- Drives three gripper fingers together and must hold them when the motor has no current.
- Datum: front face of the motor bearing, Z 0, on the shaft axis.
- Shaft: 11.98 mm, hollow, with a flat 0.2 mm deep from Z 1.3 to 8.7.
- Bearing inner rings: 15.8 mm outside at Z 0; 13.8 mm at Z 26.
- Three bronze wheel sectors, 120 degrees apart: 29 teeth, module 0.8, rim radius 12.65 mm, throated to 12.4 mm in the middle of their width, pivots at Z 18.5 and 19.9 mm from the axis.
- Surrounding bore: 20 mm; a fixed washer of 19 mm bore lies at Z 0 to 1.
- Thrust: 39 N rated, 109 N peak. Motor torque 0.14 N m, up to 1,280 rpm.
- Greased, indoors, two shifts a day.
- 1,000 a year.

Centre distance and wheel size leave a pitch diameter of 2 × (19.9 - 11.6) = 16.6 mm. One start then gives a lead angle of 2.8 degrees, which locks down to a friction of about 0.045. Greased steel on bronze is near 0.1.

The worm is turned from 16MnCr5, case-hardened to 58 HRC for wear, with a ground 12 mm bore. It is bonded to the shaft. An M3 set screw on the flat keys it as well.

Thread runs from Z 13.5 to 24 round the pivots' height. At the worm's outside the throated wheel rims reach 6.2 mm each way, so the thick hub stops at Z 9 and a 14.4 mm neck follows. That neck still has 1.2 mm of wall over the bore.

Both ends narrow, to 15 and 13.6 mm, and touch only the bearings' inner rings. The 18.2 mm outside clears the washer and the surrounding bore.

The model, in FreeCAD:

```python
"""Worm. Z 57 here is the brief's Z 0, the front face of the motor bearing."""

import math
import FreeCAD as App
import Part
from FreeCAD import Vector

LEAD_IN = 0.3
MAIN_BEARING = (12, 15.8, 24, 6)
FRONT_BEARING_Z = 51
NOSE_Z = 83
SHAFT_D = 12
COLLAR_D = 15
WORM_SCREW_Z = 62
PIVOT_Z = 75.5
MODULE = 0.8
STARTS = 1
WORM_D = 16.6
PRESSURE = 20
BACKLASH = 0.03
PITCH = math.pi * MODULE
LEAD = STARTS * PITCH
WORM_Z = FRONT_BEARING_Z + MAIN_BEARING[3]
WORM_HUB_D, WORM_HUB_TOP, WORM_NECK_D, WORM_NECK_R, WORM_NOSE_D, THREAD_Z = 18.2, 66, 14.4, 0.5, 13.6, (70.5, 81)


def tan(degrees):
    return math.tan(math.radians(degrees))


def outline(*profile):
    """A closed wire in the XZ plane from (radius, Z) corners."""
    points = [Vector(r, 0, z) for r, z in profile]
    return Part.makePolygon(points + points[:1])


def turned(*profile):
    """A body of revolution about Z from (radius, Z) corners."""
    return Part.Face(outline(*profile)).revolve(Vector(0, 0, 0), Vector(0, 0, 1), 360)


def groove_width(radius):
    return PITCH / 2 + BACKLASH + 2 * (radius - WORM_D / 2) * tan(PRESSURE)


bore, tip, root, hub, neck = SHAFT_D / 2, WORM_D / 2 + MODULE, WORM_D / 2 - 1.25 * MODULE, WORM_HUB_D / 2, WORM_NECK_D / 2

groove = outline(*((r, side * groove_width(r) / 2) for r, side in ((root, -1), (tip + 0.1, -1), (tip + 0.1, 1), (root, 1))))
helix = Part.Wire(Part.makeHelix(LEAD, LEAD, WORM_D / 2))
turn = helix.makePipeShell([groove], True, True)

# The cylinder's seam is kept away from the ends of the turns
thread = Part.makeCylinder(tip, THREAD_Z[1] - THREAD_Z[0])
thread.Placement = App.Placement(Vector(0, 0, THREAD_Z[0]), App.Rotation(Vector(0, 0, 1), 45))
for k in range(math.floor((THREAD_Z[0] - PIVOT_Z) / PITCH) - STARTS, math.ceil((THREAD_Z[1] - PIVOT_Z) / PITCH) + 1):
    thread = thread.cut(turn.translated(Vector(0, 0, PIVOT_Z + k * PITCH)))

worm = turned((0, WORM_Z), (COLLAR_D / 2, WORM_Z), (hub, WORM_Z + 0.5), (hub, WORM_HUB_TOP), (neck, WORM_HUB_TOP), (neck, NOSE_Z - 0.4), (WORM_NOSE_D / 2, NOSE_Z), (0, NOSE_Z))
neck_edges = [
    e for e in worm.Edges
    if isinstance(e.Curve, Part.Circle)
    and abs(e.CenterOfMass.z - WORM_HUB_TOP) < 1e-4
    and abs(e.Curve.Radius - neck) < 1e-4
]
worm = worm.makeFillet(WORM_NECK_R, neck_edges)
worm = worm.fuse(thread)
worm = worm.cut(turned((0, WORM_Z), (bore + LEAD_IN, WORM_Z), (bore, WORM_Z + LEAD_IN), (bore, NOSE_Z), (0, NOSE_Z)))
worm = worm.cut(Part.makeCylinder(1.5, hub + 1, Vector(0, 0, WORM_SCREW_Z), Vector(1, 0, 0)))

result = worm
Part.show(result)
```
